An instrument recognises each sample rack by magnets beneath it, which pass over a row of six switches. This part carries the magnets under the rack's plastic floor. Datum: the floor's underside and the turntable's axis.
- Magnets are 6 mm across and 3 thick. They may sit at any of six places in a row, 146.5 to 191.5 mm from the axis at 9 mm pitch, with either pole up.
- Two M3 holes in the 5 mm floor lie in the same row, at 136 and 202 mm.
- The switches' housing stands 7 mm below the floor and must not be touched as the rack turns.
- Off the machine the rack stands on feet 6 mm high.
- The turntable's platter ends at 126 mm.
- Reagent may drip on it. 600 a year.

Since the code may change, all six pockets are made in every holder, and the magnets alone decide what it says. One milled PVC part then serves any code, and plastic doesn't disturb the field.

Thickness is settled by the feet: 5 mm leaves 1 mm to the bench and 2 mm to the switches' housing. The pockets are 6.1 mm wide and 3.1 deep and open upward, so the rack's floor closes them and the magnets can't fall out. Below each one 1.9 mm of plastic keeps drips off.

The bar is 16 x 78 mm, which takes in both screws and begins 4 mm outside the platter. Its corners have a radius of 4. The screw holes are countersunk underneath, so no head stands toward the housing.

CAD program (CadQuery, mm):

```python
"""Magnet holder. The origin is the middle of its underside, 5 below the rack floor's underside and 169 out from the turntable's axis; y points outward."""

import cadquery as cq

CLEAR = {3: 3.4, 4: 4.5, 5: 5.5, 6: 6.6, 8: 9}
SINK = {3: 6.8, 4: 9}
CODE_PLACES = [9 * k - 22.5 for k in range(6)]
MAGNET_HOLDER = (16, 78, 5)
MAGNET_HOLDER_HOLES = [(0, -33), (0, 33)]
MAGNET = (6, 3)


width, length, height = MAGNET_HOLDER
holder = (
    cq.Workplane("XY")
    .box(width, length, height, centered=(True, True, False))
    .edges("|Z")
    .fillet(4)
    .faces(">Z")
    .workplane(origin=(0, 0, 0))
    .pushPoints([(0, y) for y in CODE_PLACES])
    .hole(MAGNET[0] + 0.1, MAGNET[1] + 0.1)
    .faces("<Z")
    .workplane(origin=(0, 0, 0))
    .pushPoints(MAGNET_HOLDER_HOLES)
    .cskHole(CLEAR[3], SINK[3], 90)
)

result = holder
```
